- Back and sides of the fixed section of a wall rack cabinet. It carries a swinging body with 60 kg of gear.
- Datum: centre of the back's outer face; x to the left as seen from the front, y forward, z up.
- Wall: four M8 anchors, hung on half-driven screws. A 13 mm socket must pass inside two rails whose inner edges are at x ±225.5.
- Keyhole plates: four, of S355 steel, 110 x 89 and 4.76 thick, with the same keyhole and, at x ±215, z ±292, a 16 x 16 window for cable ties. They are welded inside the back, one on each keyhole, and to the lids, and take the anchors' pull.
- Body: 600 wide, rear face at y 155 when shut. Its hinge plates are welded on the left side, from y 125 forward, centred at z −284 and +204. Together they bring 840 N down, and each about 660 N sideways.
- A tongue 4.76 wide and 20 high at x −280, z 0 reaches back to y 131.
- Latch on the right side: 3.2 rivets at y 55 and 115, z 0.
- Lids close the top and bottom at z ±315.5.
- Cables may enter from behind, in a bundle of 120 x 40, and need tying.
- Indoors; 3,000 a year.

The shell must pass hinge loads from its left edge to four anchors and still leave the front open.

It is one sheet of 1.52 DC01, punched on a turret and folded four times, then powder coated after welding. It measures 600 x 150 x 631. The 40 mm front lips stiffen the free edges where the hinges pull, and are folded before the sides.

The keyholes are centred at x ±215, z ±261, and the anchors sit 14 above those centres, at the slots' upper ends. That leaves 10.5 from their axis to the rail's edge, enough for the socket. Each keyhole is a 16 mm hole with an 8.5 slot running both up and down, 36 overall.

The tongue's slot is 12 x 22. It guides height with 1 mm above and below, and leaves 3.6 each side for welding scatter.

A 145 x 70 blank in the back hangs on small corner bridges until it is needed. Pairs of 14 x 2 slits by the anchors take cable ties.

The model, in CadQuery:

```python
"""Wall shell."""

import cadquery as cq

WIDTH = 600
DEPTH = 600
SHELL_D = 150
SHELL_H = 631
HALF = WIDTH / 2
T = 1.52
BEND_R = 1.5
RIVET_HOLE = 3.4
POST = 40
INLET_L = 145
INLET_W = 70
SLIT = 2
BRIDGE = 3.5
SHELL_LIP = POST
KEYHOLE_X, KEYHOLE_Z, KEYHOLE_D, KEYHOLE_L, KEYHOLE_W = 215, 261, 16, 36, 8.5  # for M8 anchors; a 13 socket passes the shallow rails
TIE_SLIT_L, TIE_SLIT_ZS = 14, (286, 298)
PILOT_X = HALF - POST / 2
PILOT_H = 20
PILOT_SLOT_W, PILOT_SLOT_H = 12, PILOT_H + 2  # the slot guides the tongue in height only and leaves it free sideways
LATCH_Y = 525
LATCH_RIVETS = (-20, 40)


def inlet():
    """Four slits round a break-out blank, which hangs on its corners."""
    x, z = (INLET_L - SLIT) / 2, (INLET_W - SLIT) / 2
    return (
        cq.Workplane("XZ")
        .pushPoints([(0, -z), (0, z)])
        .rect(INLET_L - 2 * BRIDGE, SLIT)
        .pushPoints([(-x, 0), (x, 0)])
        .rect(SLIT, INLET_W - 2 * BRIDGE)
        .extrude(-T)
    )


def keyholes():
    spots = cq.Workplane("XZ").rarray(2 * KEYHOLE_X, 2 * KEYHOLE_Z, 2, 2)
    slots = spots.slot2D(KEYHOLE_L, KEYHOLE_W, 90).extrude(-T)
    return (
        cq.Workplane("XZ")
        .rarray(2 * KEYHOLE_X, 2 * KEYHOLE_Z, 2, 2)
        .circle(KEYHOLE_D / 2)
        .extrude(-T)
        .union(slots)
    )


# folded sheet: a rounded tube, open between the lips
inside = (
    cq.Workplane("XY", origin=(0, T, 0))
    .box(WIDTH - 2 * T, SHELL_D - 2 * T, SHELL_H, centered=(True, False, True))
    .edges("|Z")
    .fillet(BEND_R)
)
mouth = cq.Workplane("XY", origin=(0, SHELL_D, 0)).box(WIDTH - 2 * SHELL_LIP, 4 * T, SHELL_H)
shell = (
    cq.Workplane("XY")
    .box(WIDTH, SHELL_D, SHELL_H, centered=(True, False, True))
    .edges("|Z")
    .fillet(BEND_R + T)
    .cut(inside)
    .cut(mouth)
)

# back wall
shell = shell.cut(inlet()).cut(keyholes())
for z in TIE_SLIT_ZS:
    shell = shell.cut(
        cq.Workplane("XZ").rarray(2 * KEYHOLE_X, 2 * z, 2, 2).rect(TIE_SLIT_L, SLIT).extrude(-T)
    )

# latch rivets
shell = shell.cut(
    cq.Workplane("YZ", origin=(-HALF, 0, 0))
    .pushPoints([(DEPTH - LATCH_Y + x, 0) for x in LATCH_RIVETS])
    .circle(RIVET_HOLE / 2)
    .extrude(T)
)

# pilot slot
shell = shell.cut(
    cq.Workplane("XY", origin=(-PILOT_X, SHELL_D, 0)).box(PILOT_SLOT_W, 2 * T, PILOT_SLOT_H)
)

result = shell
```
